Top of an outrunner motor's rotating bell; it joins magnet ring, shaft and propeller. Heights are from the motor's mounting face.

- Steel ring: 26 mm bore, 28 outside, top edge at 21.5. It is joined permanently.
- Fourteen magnets inside the ring, 1.5 mm thick and 4.5 wide, with tops at 19. They must end up evenly pitched and level.
- Stator, 22 mm across, inside them; its winding reaches 20.8.
- Shaft: 3.17 mm, its flat end at 28.5, fixed for good.
- A spring washer, 6.2 mm across, works at 0.3 mm height on a bearing face at 21.3.
- Propellers with 6 mm bore and hubs 6.5 to 9 mm thick, under a 1.6 mm washer and an M6 dome nut with 9 mm of thread.
- 9.7 N of lift, 0.15 N m, up to 9,400 rpm. The winding needs cooling air.
- 20,000 a year.

Propeller, ring and shaft must run on one axis at 9,400 rpm, so I turn the cap from 6061 bar with the M6 stud in one piece. Vents and pockets are milled afterwards.

The stud is 16.5 mm long. With the thinnest hub and the washer, 8.4 mm enters the nut's 9 mm of thread, with 0.6 mm to spare. An M6 washer may be only 1.4 mm thick, which still leaves 0.4 mm. On a 17 mm stud the nut would then bottom 0.1 mm before it clamps and leave the propeller loose. The thickest hub leaves 5.9 mm of stud for the nut.

A spigot of 26.07 mm presses into the ring. Below it a thin skirt has fourteen pockets, 4.6 mm wide, whose floors at 19 pitch and stop the magnets. No bonding jig is needed.

The shaft's hole is 3.15 mm with a flat floor at 28.5. The 12 mm neck under the propeller is 4 mm high, room for an M2.5 grub screw that backs up the press. The underside at 21.6 gives the spring washer its 0.3 mm; it and the hole's floor are held to 0.035 mm each way.

Eight wedge-shaped vents leave 2 mm spokes in a web 2.4 mm thick.

The model, in CadQuery:

```python
"""Bell cap."""

import math
import cadquery as cq

STATOR_D = 22
STATOR_Z = 7
STACK = 12
AIR_GAP = 0.5
MAGNETS = 14
MAGNET_T = 1.5
POCKET_W, FINGER_L, FINGER_PLAY = 4.6, 1.5, 0.1  # the cap's skirt is castellated: a pocket pitches and stops each magnet
BELL_D = 28
RING_Z = 5
RING_H = 16.5
RING_BORE = STATOR_D + 2 * (AIR_GAP + MAGNET_T)
TUBE_TOP = 21.3
WAVE_H = 0.3
CAP_Z, CAP_FLOOR, CAP_TOP, CAP_SKIRT_D = RING_Z + RING_H, TUBE_TOP + WAVE_H, 24, 24
POCKET_Z, CAP_PRESS, CAP_EDGE = STATOR_Z + STACK, 0.07, 1
CAP_VENTS, CAP_VENT_R, CAP_VENT_CORNER, SPOKE_W = 8, (6.9, 11.5), 1.3, 2
NECK_D = 12
PROP_SEAT = 28
STUD_D = 6
STUD_L = 16.5  # ends short of the nut's last thread, even with the thinnest hub and washer
STUD_CHAMFER = 0.7
GRUB_Z = 25.9
GRUB_D = 2.5
SHAFT_HOLE = 3.15
SHAFT_TOP = 28.5


def tan(degrees):
    return math.tan(math.radians(degrees))


def turned_part(profile):
    """A solid of revolution about z, from (radius, z) points."""
    return cq.Workplane("XZ").polyline(profile).close().revolve(360, (0, 0, 0), (0, 1, 0))


def cap_vent():
    """A wedge on the x axis, between two spokes of even width."""
    half = [(x, x * tan(180 / CAP_VENTS) - SPOKE_W / 2 / math.cos(math.pi / CAP_VENTS)) for x in CAP_VENT_R]
    return (
        cq.Workplane("XY")
        .polyline([(x, -y) for x, y in half] + half[::-1])
        .close()
        .extrude(CAP_TOP - CAP_FLOOR)
        .edges("|Z")
        .fillet(CAP_VENT_CORNER)
    )


def make_bell_cap():
    spigot, pilot, skirt, top = (RING_BORE + CAP_PRESS) / 2, (RING_BORE - FINGER_PLAY) / 2, POCKET_Z - FINGER_L, PROP_SEAT + STUD_L
    cap = turned_part([(0, CAP_FLOOR), (CAP_SKIRT_D / 2, CAP_FLOOR), (CAP_SKIRT_D / 2, skirt), (pilot - 0.3, skirt), (pilot, skirt + 0.3), (pilot, POCKET_Z + 0.1), (spigot, POCKET_Z + 0.4),
                       (spigot, CAP_Z), (BELL_D / 2, CAP_Z), (BELL_D / 2, CAP_TOP - CAP_EDGE), (BELL_D / 2 - CAP_EDGE, CAP_TOP), (NECK_D / 2, CAP_TOP), (NECK_D / 2, PROP_SEAT), (STUD_D / 2, PROP_SEAT),
                       (STUD_D / 2, top - STUD_CHAMFER), (STUD_D / 2 - STUD_CHAMFER, top), (0, top)])

    vent = cap_vent().translate((0, 0, CAP_FLOOR))
    for i in range(CAP_VENTS):
        cap = cap.cut(vent.rotate((0, 0, 0), (0, 0, 1), (i + 0.5) * 360 / CAP_VENTS))

    pockets = (
        cq.Workplane("XY", origin=(0, 0, skirt))
        .polarArray(CAP_SKIRT_D / 2, 0, 360, MAGNETS)
        .rect(2 * MAGNET_T, POCKET_W)
        .extrude(FINGER_L)
    )
    shaft_hole = cq.Workplane("XY", origin=(0, 0, CAP_FLOOR)).circle(SHAFT_HOLE / 2).extrude(SHAFT_TOP - CAP_FLOOR)
    grub_hole = cq.Workplane("YZ", origin=(0, 0, GRUB_Z)).circle(GRUB_D / 2).extrude(NECK_D)
    return cap.cut(pockets).cut(shaft_hole).cut(grub_hole)


result = make_bell_cap()
```
